Four of these in each fibre cleaver hold the rubber pads that pinch bare 125 µm glass, so we need 24,000 a year. They work in facing pairs, one on the deck and one in the lid.

Measure from the mounting face. The glass axis is 4.0 mm above it, and the facing bar's mounting face is 8.0 mm above it. The pad is 8 mm long across the fibre, 4 mm wide and 1.5 mm thick, and is glued on. Its skin must finish 4.08 ± 0.02 mm above the mounting face, although the sheet varies by ± 0.1 mm and your part may vary by ± 0.05 mm. A gauge can hold the pad while the glue cures.

A pair grips with about 9 N. Along the fibre, the nearest neighbour stands 2.75 mm from the part's centre line. Across the fibre there is 25 mm of room.

The height tolerance is far tighter than sheet and part together, so the glue has to absorb the difference. The pad's seat is 2.38 mm high: 4.08 - 1.5 leaves a 0.2 mm glue line, which can vary from 0.05 to 0.35 mm.

At 24,000 a year a zinc die casting, parted at its flat back and nickel plated, needs no machining. Outer walls have 1° of draft and the pad's groove 2°.

The bar is 4 mm wide, like the pad, which leaves 0.75 mm to the nearest neighbour. Shoulders about 2 mm thick at the pad's ends locate it, and stop 0.3 mm below its skin so that only rubber meets the glass. Two ears, 1.5 mm thick, take M2 screws 16.5 mm apart in cored 2.2 mm holes. A 1.6 mm head ends 3.1 mm up, so facing heads stay 1.8 mm apart.

The model, in CadQuery:

```python
"""Clamp bar."""

import math

import cadquery as cq

DRAFT, CORE_DRAFT = 1, 2
DECK = 38
SEAT = DECK - 2  # the lower bars' mounting face, sunk into the deck
FIBRE_Z = DECK + 2
BAR_W, BAR_PITCH, BAR_EAR, BAR_EAR_R, BAR_BLOCK, BAR_HOLE = 4, 16.5, 1.5, 1.9, 12, 2.2
PAD_L, PAD_T, PAD_PROUD, PAD_SQUEEZE = 8, 1.5, 0.3, 0.08
PAD_GLUE = 0.2  # the glue line takes up the scatter of sheet and casting
BAR_SEAT = FIBRE_Z - SEAT + PAD_SQUEEZE - PAD_T

pitch = BAR_PITCH
ear = BAR_EAR
ear_r = BAR_EAR_R
block = BAR_BLOCK
seat = BAR_SEAT
pad_length = PAD_L
glue = PAD_GLUE

top = seat + PAD_T - PAD_PROUD

ears = (
    cq.Workplane("XY")
    .placeSketch(cq.Sketch().rect(BAR_W, pitch + BAR_W).vertices().fillet(ear_r))
    .extrude(ear, taper=DRAFT)
)
middle = cq.Workplane("XY").rect(BAR_W, block).extrude(top, taper=DRAFT)

# the pad's pocket runs across the bar and widens upwards
floor = seat - glue
half = pad_length / 2
half_top = half + (top - floor) * math.tan(math.radians(CORE_DRAFT))
pocket = (
    cq.Workplane("YZ")
    .polyline([(-half, floor), (half, floor), (half_top, top), (-half_top, top)])
    .close()
    .extrude(BAR_W, both=True)
)

bar = ears.union(middle).cut(pocket)

holes = (
    cq.Workplane("XY")
    .pushPoints([(0, -pitch / 2), (0, pitch / 2)])
    .circle(BAR_HOLE / 2)
    .extrude(ear, taper=-CORE_DRAFT)
)

result = bar.cut(holes)
```
